This body of a magnetic gripper carries flux from four magnet stacks down its two long walls, north and south, into pole shoes; 150 a year, up to 150 °C, 17,366 N pull. From the underside below stack 1, axes stand at x = 0, 80, 160, 240: fixed magnets 70 x 21.5 with a 65.4 foot 1.2 high start at z = 1.3, each held by a key 9.6 wide at z = 2.5, 35.2 to 40.8 nose-ward of its axis and nowhere else; 70 mm rotors above wander 0.3 hot, 68.8 x 1 discs close the bottom, and 69.5 mm PTFE separators lie between magnets. Shoes below and a gear housing at z = 52.5 each take ten M8 (x = −38.5 to 278.5, pitch 79.25, y = ±35), a bearing plate six M5 (x = 40, 120, 200, y = ±12), two 6 mm dowels x = 40 and 200, y = −22.5; brackets grip sides 97.6 apart (M8 z = 25, 8 mm dowels z = 40, x = 52 and 188) and ends at x = −48 and 288 (M8 y = ±25, z = 25).

The walls must carry flux, so the block is mild steel S235, milled, ground and blackened.

Each bore steps down from above. It is 71 mm round the rotor: 0.5 clear, 0.2 after the hot shift, and 13.3 mm of wall remains beside it. Below, 70.2 mm leaves 0.1 a side for bonding the fixed magnet. A ledge with a 66 mm opening carries the magnet's rim and lets its foot through. A seat 69 x 1.2 underneath takes the disc.

Unbroken webs would join north to south. A 10 mm slot therefore runs through all of them, leaving 3 mm end walls and a 2.5 mm floor, which leak a little. The floor is also where the keys lie. Behind the first bore it is 3 mm higher, so the first magnet's key can't lie there and that magnet can't be fitted the wrong way round.

Ten M8 share 17,366 N: 1.74 kN each, or 47 MPa.

The part in FreeCAD (millimetres):

```python
"""Magnet housing. Origin under rotor 1 on the underside. Its long walls are the north and the south pole."""

import FreeCAD as App
import Part
from FreeCAD import Vector

WIDTH = 97.6
STATION_PITCH, STATION_END = 80, 48
STATIONS = [k * STATION_PITCH for k in range(4)]
WEBS = [x + STATION_PITCH / 2 for x in STATIONS[:-1]]
MIDDLE = STATIONS[-1] / 2
BOLT_PITCH, BOLT_Y = 79.25, 35
BOLT_XS = [MIDDLE + k * BOLT_PITCH for k in range(-2, 3)]
BOLTS = [(x, side * BOLT_Y) for x in BOLT_XS for side in (-1, 1)]
PITCH = {3: 0.5, 5: 0.8, 6: 1, 8: 1.25, 10: 1.5}  # ISO metric coarse
TAP_DRILL = {3: 2.5, 5: 4.2, 6: 5, 8: 6.8, 10: 8.5}
LEAD = 0.5  # lead-in chamfers
BREAK = 0.3  # broken edges
TIGHT = 0.02
SHOE_H = 10
BLOCK_L, BLOCK_H = STATIONS[-1] + 2 * STATION_END, 52.5
BLOCK_Z = SHOE_H
BLOCK_SIDE_SPAN = 136
BLOCK_SIDE_XS = [MIDDLE - BLOCK_SIDE_SPAN / 2, MIDDLE + BLOCK_SIDE_SPAN / 2]
BLOCK_TAP_Z, BLOCK_DOWEL_Z, BLOCK_SIDE_THREAD = 35, 50, 15
BLOCK_END_Y, BLOCK_END_THREAD = 25, 13
MOUNT_DOWEL_D, MOUNT_DOWEL_H = 8.02, 10  # takes an ISO 2338 dowel 8 m6
BORE_D, ROTOR_BORE_D = 70.2, 71  # the fixed magnet is bonded in the first; the rotor turns in the second, 0.5 clear of the wall
LEDGE_D, LEDGE_TOP, DISC_SEAT_D, DISC_SEAT_H = 66, 2.5, 69, 1.2
SLOT_W, END_WALL = 10, 3  # the slot parts north from south wall; what leaks across it eases switching on thin sheet
REAR_STEP = 3  # the slot's floor is higher behind the first bore, so that no key can lie there
SHOE_THREAD, BOLT_THREAD = 15, 18
DOWEL_D = 6
DOWEL_SEAT = 11
DOWEL_Y = -22.5
DOWELS = [(WEBS[0], DOWEL_Y), (WEBS[-1], DOWEL_Y)]
MAGNET_H = 21.5
FOOT_H = 1.2
FIXED_Z = BLOCK_Z + LEDGE_TOP - FOOT_H
ROTOR_BORE_Z = FIXED_Z + MAGNET_H - LEAD
DRIVE_Z = BLOCK_Z + BLOCK_H
PLATE_SCREW_Y = 12
PLATE_THREAD = 11
PLATE_SCREWS = [(x, side * PLATE_SCREW_Y) for x in WEBS for side in (-1, 1)]


def looking(point, direction):
    return App.Placement(Vector(*point), App.Rotation(Vector(0, 0, 1), Vector(*direction)))


def facing(points, z, way=1):
    """Placements for holes that go into a level face, which looks up (1) or down (-1)."""
    return [looking((x, y, z), (0, 0, way)) for x, y in points]


def on_sides(xs, z):
    return [looking((x, side * WIDTH / 2, z), (0, side, 0)) for side in (-1, 1) for x in xs]


def on_ends(x0, x1, y, z):
    return [looking((x, side * y, z), (way, 0, 0)) for x, way in ((x0, -1), (x1, 1)) for side in (-1, 1)]


def half_section(*points):
    """The outline (diameter, z) of a round piece, to be revolved about z."""
    corners = [Vector(d / 2, 0, z) for d, z in points]
    return Part.Face(Part.makePolygon(corners + corners[:1]))


def holes(part, placements, *steps):
    """Cuts a round hole at each placement. steps: (diameter, depth) from the mouth inward."""
    section = half_section((0, -steps[0][1]), *[(d, -depth) for d, depth in steps], (0, -steps[-1][1]))
    cutter = section.revolve(Vector(0, 0, 0), Vector(0, 0, 1), 360)
    return part.cut([cutter.transformed(p.toMatrix()) for p in placements])


def led_in(d, depth, lead=LEAD, start=0):
    return [(d + 2 * lead, start), (d, start + lead), (d, depth)]


def drill_depth(size, thread):
    return thread + 3 * PITCH[size]


def tapped(size, thread):
    return [*led_in(size, thread, BREAK), (TAP_DRILL[size], thread), (TAP_DRILL[size], drill_depth(size, thread))]


def ream_drill(d):
    return round(d - 0.2, 1)


def reamed(d, depth):
    return [*led_in(d, depth), (ream_drill(d), depth), (ream_drill(d), depth + 1)]


def level_edges(part, z):
    """The edges that lie level at z."""
    return [e for e in part.Edges if all(abs(v.Z - z) < 1e-6 for v in e.Vertexes)]


def block_outline():
    x0, x1, y = MIDDLE - BLOCK_L / 2, MIDDLE + BLOCK_L / 2, WIDTH / 2
    corners = [
        Vector(x0 + LEAD, -y, 0),
        Vector(x1 - LEAD, -y, 0),
        Vector(x1, -y + LEAD, 0),
        Vector(x1, y - LEAD, 0),
        Vector(x1 - LEAD, y, 0),
        Vector(x0 + LEAD, y, 0),
        Vector(x0, y - LEAD, 0),
        Vector(x0, -y + LEAD, 0),
    ]
    return Part.Face(Part.makePolygon(corners + corners[:1]))


def slot(x0, x1, floor):
    """A round-ended slot from x0 to x1, open upward from its floor."""
    r = SLOT_W / 2
    a, b = Vector(x0 + r, -r, floor), Vector(x1 - r, -r, floor)
    c, d = Vector(x1 - r, r, floor), Vector(x0 + r, r, floor)
    outline = Part.Wire([
        Part.LineSegment(a, b).toShape(),
        Part.Arc(b, Vector(x1, 0, floor), c).toShape(),
        Part.LineSegment(c, d).toShape(),
        Part.Arc(d, Vector(x0, 0, floor), a).toShape(),
    ])
    return Part.Face(outline).extrude(Vector(0, 0, BLOCK_H))


centres = [(x, 0) for x in STATIONS]
step, ledge = DRIVE_Z - ROTOR_BORE_Z, BLOCK_H - LEDGE_TOP
block = block_outline().extrude(Vector(0, 0, BLOCK_H))
block = block.makeChamfer(BREAK, level_edges(block, 0) + level_edges(block, BLOCK_H))
block = holes(block, facing(centres, BLOCK_H), *led_in(ROTOR_BORE_D, step), (BORE_D, step), (BORE_D, ledge), (LEDGE_D, ledge), (LEDGE_D, BLOCK_H))
block = holes(block, facing(centres, 0, -1), (DISC_SEAT_D, 0), (DISC_SEAT_D, DISC_SEAT_H))
nose = BLOCK_L - STATION_END - END_WALL
for rear, front, floor in ((END_WALL - STATION_END, 0, LEDGE_TOP + REAR_STEP), (0, nose, LEDGE_TOP)):
    block = block.cut(slot(rear, front, floor))
block = holes(block, facing(BOLTS, BLOCK_H), *tapped(8, BOLT_THREAD))
block = holes(block, facing(PLATE_SCREWS, BLOCK_H), *tapped(5, PLATE_THREAD))
block = holes(block, facing(DOWELS, BLOCK_H), *reamed(DOWEL_D - TIGHT, DOWEL_SEAT))
block = holes(block, facing(BOLTS, 0, -1), *tapped(8, SHOE_THREAD))
block = holes(block, on_sides(BLOCK_SIDE_XS, BLOCK_TAP_Z - BLOCK_Z), *tapped(8, BLOCK_SIDE_THREAD))
block = holes(block, on_sides(BLOCK_SIDE_XS, BLOCK_DOWEL_Z - BLOCK_Z), *reamed(MOUNT_DOWEL_D, MOUNT_DOWEL_H))
block = holes(block, on_ends(-STATION_END, BLOCK_L - STATION_END, BLOCK_END_Y, BLOCK_TAP_Z - BLOCK_Z), *tapped(8, BLOCK_END_THREAD))

result = block.removeSplitter()
Part.show(result)
```
